- A running track for the output lip seal of a geared servo motor.
- Datum: the front face of the bearing's inner ring, which ends at 43.6 mm diameter.
- The shaft journal is 35.02 mm. A circlip on it stands 9 mm in front of the datum and must hold the bearing through this part.
- The seal is 45 x 62 x 7 mm. Its lip runs on 45 mm diameter, about 4 mm in front of the datum, at 260 rpm.
- Thrust through the part: 620 N.
- Grease lies behind the lip, dust and splashed water before it.
- The seal is pushed on from the front, over the part.
- 3,000 are needed each year.

The lip rubs at π x 0.045 x 260 / 60 = 0.6 m/s with dust beside it, and a soft track would wear a groove. The sleeve is turned from 100Cr6, hardened, and then ground on its outside, in its bore and on both ends. Hardening can move the bore by a few hundredths, which is more than its press on the journal.

Most sizes follow from the neighbours: 45 mm outside for the lip and 9 mm long between circlip and bearing. The 35 mm bore is a light press on the 35.02 mm journal, which also closes the leak path under the sleeve.

The outer edges have 0.8 mm chamfers. At the front, the chamfer is too short and steep to lead the seal lip on by itself: it starts at 43.4 mm, hardly below the free lip, and a lip that goes on first needs a lead from about 41.5 mm at 15 to 30 degrees. The seal is therefore pushed on over a thin, tapered mounting sleeve that covers the circlip and this edge; without it the lip can be cut or folded back. At the rear, the chamfer reduces the end face to 43.4 mm, so the sleeve bears on the inner ring alone. The bore edges have 0.3 mm.

CAD program (build123d, mm):

```python
"""Seal sleeve. The hard track of the output seal.
Origin: its front end, at the circlip. z points to the rear, so the bearing's face, the brief's datum, is at z = 9.
The sizes that end in _AT are stations behind the motor's mounting face."""

from build123d import *

SMALL_EDGE = 0.3
OUTPUT_BEARING = (35, 62, 14)  # 6007: bore, outside, width
OUTPUT_SEAL = (45, 62, 7)
NOSE_RIB = 2
SEAL_AT = -35.5
BEARING_1_AT = SEAL_AT + OUTPUT_SEAL[2] + NOSE_RIB
SLEEVE_LENGTH = BEARING_1_AT - SEAL_AT


def half_section(*points):
    """Half the section of a round piece, through (diameter, z). A third number chamfers that corner, a fourth rounds it."""
    with BuildSketch(Plane.XZ) as section:
        Polygon(*[(d / 2, z) for d, z, *_ in points], align=None)
        for d, z, *edge in points:
            if edge:
                corner = section.vertices().sort_by_distance((d / 2, z, 0))[0]
                chamfer(corner, edge[0]) if edge[0] else fillet(corner, edge[1])
    return section.sketch


def ring_section(bore, outside, length, inner_edge=0, outer_edge=0):
    inner, outer = [inner_edge] * bool(inner_edge), [outer_edge] * bool(outer_edge)
    return half_section((bore, 0, *inner), (outside, 0, *outer), (outside, length, *outer), (bore, length, *inner))


with BuildPart() as sleeve:
    revolve(ring_section(OUTPUT_BEARING[0], OUTPUT_SEAL[0], SLEEVE_LENGTH, SMALL_EDGE, 0.8))

result = sleeve.part
```
